The right tail panel of a UAV, 464 mm long, needs a member along its rear edge that closes the section and carries the control surface's three hinges. Its back face stands 1.5 mm ahead of the hinge line, and ribs end 7.5 mm ahead of that line. The 0.6 mm skins slope toward each other at 6 degrees from each side and leave 16.8 mm between them at the back face. The hinges have round shanks of 4.9 mm, on the middle plane, at 117, −28 and −203 mm from the panel's middle, positive toward the aircraft's centre line. A pushrod loads them with up to 89 N. Weight here upsets the balance. Twenty a year.

Light, straight and easy to glue: that describes a spruce strip. It is ripped from stock with both bevels on the saw, so no forming tool is needed for twenty a year.

The section is 6 mm thick, 17.8 mm high in front and 16.6 behind, which leaves about 0.1 mm for glue under each skin. The bevels follow the skins' 6 degrees, so that each skin lies on the full width and the glue line stays thin.

Three 5 mm holes go right through for the hinge shanks, with 0.1 mm for glue. They leave nearly 6 mm of wood above and below, and the shanks reach on into the hollow panel. The middle hole is not at mid-span, because the control surface is set to one side on this panel. The section is symmetric, so the same strip, turned over, would fit the left panel.

The part in CadQuery (millimetres):

```python
"""Tail rear spar right."""

import math
import cadquery as cq


def sin(degrees):
    return math.sin(math.radians(degrees))


def cos(degrees):
    return math.cos(math.radians(degrees))


BOND = 0.1  # glue line
HINGE_GAP = 1.5
HINGE_HOLE = 5
HINGE_DEPTH = 26
REAR_SPAR_T = 6
TAIL_SKIN = 0.6
TAIL_T, TAIL_FLAT_END, TAIL_TAPER, TAIL_END = 26, 185, (200, 6), 233.5  # taper as radius and angle
TAIL_L = 464
RUDDER = (-146, 232)
RUDDER_HINGES = (-160, -15, 160)


def height(y, inset):
    """How high the straight end of the tail's top lies at y, above the middle of the section."""
    radius, angle = TAIL_TAPER
    run = (radius - inset) * sin(angle)
    rise = inset + (radius - inset) * (1 - cos(angle))
    return TAIL_T / 2 - rise - (y - TAIL_FLAT_END - run) * sin(angle) / cos(angle)


def strip(corners, length, hinges):
    """A bevelled wooden strip along x, centred, with the hinge line as its axis."""
    return (
        cq.Workplane("YZ")
        .polyline(corners)
        .close()
        .extrude(length / 2, both=True)
        .copyWorkplane(cq.Workplane("XZ"))
        .pushPoints([(x, 0) for x in hinges])
        .circle(HINGE_HOLE / 2)
        .cutBlind(HINGE_DEPTH)
    )


TAIL_SPAR_HINGES = [sum(RUDDER) / 2 + x for x in RUDDER_HINGES]


def tail_spar_corners():
    front, back = [round(height(y, TAIL_SKIN + BOND), 1) for y in (TAIL_END - REAR_SPAR_T, TAIL_END)]
    return [(-HINGE_GAP - REAR_SPAR_T, -front), (-HINGE_GAP, -back), (-HINGE_GAP, back), (-HINGE_GAP - REAR_SPAR_T, front)]


def make_tail_rear_spar_left():
    return strip(tail_spar_corners(), TAIL_L, TAIL_SPAR_HINGES)


left = make_tail_rear_spar_left()

result = left.mirror("YZ")
```
